- Ends the closing stroke of a small air-driven gripper without metal striking metal.
- It sits in the end of a moving aluminium hub, in a round recess 14 mm wide and 1 mm deep. Inside that is an 8.4 mm bore with a chamfered edge of 9 mm, where the 8 mm rod passes.
- It lands on a fixed aluminium boss, 15 mm across.
- Without it, hub and boss would meet after 14.5 mm of travel. The gripper needs at least 13.5 mm.
- Steady load 185 N. The blow at 500 mm/s is estimated at 600 N.
- Greasy air cylinder close by; indoors.
- 500 a year, with no money for a mould.

The ring may use up at most 1 mm of travel, yet must stand proud by more than it squashes. I make it 1.5 mm thick, so 0.5 mm shows above the 1 mm recess and the stroke ends at 14.0 mm.

It fills the 14 mm recess, and its 9 mm hole matches the chamfer's edge and clears the rod. That leaves 90 mm² of rubber: 185 / 90 = 2 MPa under steady air and 600 / 90 = 6.7 MPa in the blow. A soft grade would bottom out, so I take 90 Shore A. I estimate 0.1 mm of give under the air and 0.3 in the blow, still to be tested, which keeps 0.2 mm between the metals.

Nitrile stands the cylinder's grease. A plain flat ring can be cut from sheet with a cheap steel-rule die, and is bonded in place.

CAD program (build123d, mm):

```python
"""Bumper. NBR of 90 Shore A"""

from build123d import *

BUMPER_D = 14
BUMPER_HOLE = 9
BUMPER_T = 1.5

with BuildPart() as bumper:
    with BuildSketch():
        Circle(BUMPER_D / 2)
        Circle(BUMPER_HOLE / 2, mode=Mode.SUBTRACT)
    extrude(amount=BUMPER_T)

result = bumper.part
```
